- Removable cover over the service hatch of a sheet-metal guard, which encloses a 363 V capacitor bank. A technician takes it off from the rear to reach fuses and board.
- Datum: middle of the guard's outer rear face, at the chassis' surface; x across, y forward, z up, in mm.
- Guard's roof at z = 111. The hatch takes in roof and rear wall: x = ±198, forward to y = 227.
- Two headed pins on the roof at x = ±150, y = 244: shoulder 8 across and 1.3 high.
- M4 threads in the rear wall at x = ±207, z = 80.
- Behind the guard: screw heads 8 across at x = ±220, y = -11; a chassis lip from y = -29, 12 high; a cabinet sill, 58 high.
- Fingers must stay out. Cooling air, and the glow of a warning lamp inside, must get through.
- It bears only its own weight. 150 a year.

The hatch opens upward and to the rear, so the cover is an L: a roof 255 mm deep and a rear wall 109 mm high, bent from one 1 mm galvanised sheet. It is laser cut, needs no paint and weighs about 1.1 kg.

It is 430 mm wide. That overlaps the hatch by 17 mm at each side and stays clear of the guard's screw heads. At the front it overlaps by 27 mm.

Screws at the front edge would be out of reach from the rear. Two 9 mm slots, open at that edge, slip under the pins' heads instead; the 1 mm sheet has 0.3 mm of play there. Two screws in the rear wall finish the job. At z = 80 they lie 22 mm above the sill, where a driver reaches them. With them out, the cover slides back off its pins before it meets the chassis lip.

Twenty-four upright slots of 70 x 6 mm pass air through 99 cm² and show the lamp. They are too narrow for a finger.

The model, in CadQuery:

```python
"""Guard cover. With its two screws out it slides off its pins and comes out over the sill, and lays open fuses, regulator board and busbars.

Here y runs to the rear, and the guard's outer rear face, the brief's y = 0, lies at y = 459. Heights are the brief's.
"""

import cadquery as cq

CLEAR = {3: 3.4, 4: 4.5, 5: 5.5, 6: 6.6, 8: 9}
GUARD_Y = (62, 458)
GUARD_H = 110
GUARD_T, GUARD_SLOT, GUARD_SLOT_PITCH, GUARD_SLOTS = 1, (70, 6), 16, (30, 24)  # slots in the guard's front and in its cover
GUARD_COVER = (215, 205)
COVER_PINS, COVER_SCREWS = (300, 215), (414, 80)  # pitch and place of each pair; the screws are higher than the sill
COVER_PIN = (8, 1.3)


(half, front), rear, top = GUARD_COVER, GUARD_Y[1] + GUARD_T, GUARD_H + GUARD_T

cover = (
    cq.Workplane("YZ")
    .moveTo(front, top)
    .lineTo(rear - GUARD_T, top)
    .tangentArcPoint((rear, top - GUARD_T), relative=False)
    .lineTo(rear, 3 * GUARD_T)
    .lineTo(rear + GUARD_T, 3 * GUARD_T)
    .lineTo(rear + GUARD_T, top - GUARD_T)
    .tangentArcPoint((rear - GUARD_T, top + GUARD_T), relative=False)
    .lineTo(front, top + GUARD_T)
    .close()
    .extrude(half, both=True)
)

guard_slots = (
    cq.Workplane("XZ", origin=(0, rear, GUARD_H / 2))
    .rarray(GUARD_SLOT_PITCH, 1, GUARD_SLOTS[1], 1)
    .slot2D(*GUARD_SLOT, angle=90)
    .extrude(2 * GUARD_T, both=True)
)

screw_holes = (
    cq.Workplane("XZ", origin=(0, rear, COVER_SCREWS[1]))
    .rarray(COVER_SCREWS[0], 1, 2, 1)
    .circle(CLEAR[4] / 2)
    .extrude(2 * GUARD_T, both=True)
)

pin_slots = (
    cq.Workplane("XY", origin=(0, front, top))
    .rarray(COVER_PINS[0], 1, 2, 1)
    .slot2D(2 * (COVER_PINS[1] - front) + COVER_PIN[0] + 1, COVER_PIN[0] + 1, angle=90)
    .extrude(GUARD_T)
)

result = cover.cut(guard_slots).cut(screw_holes).cut(pin_slots)
```
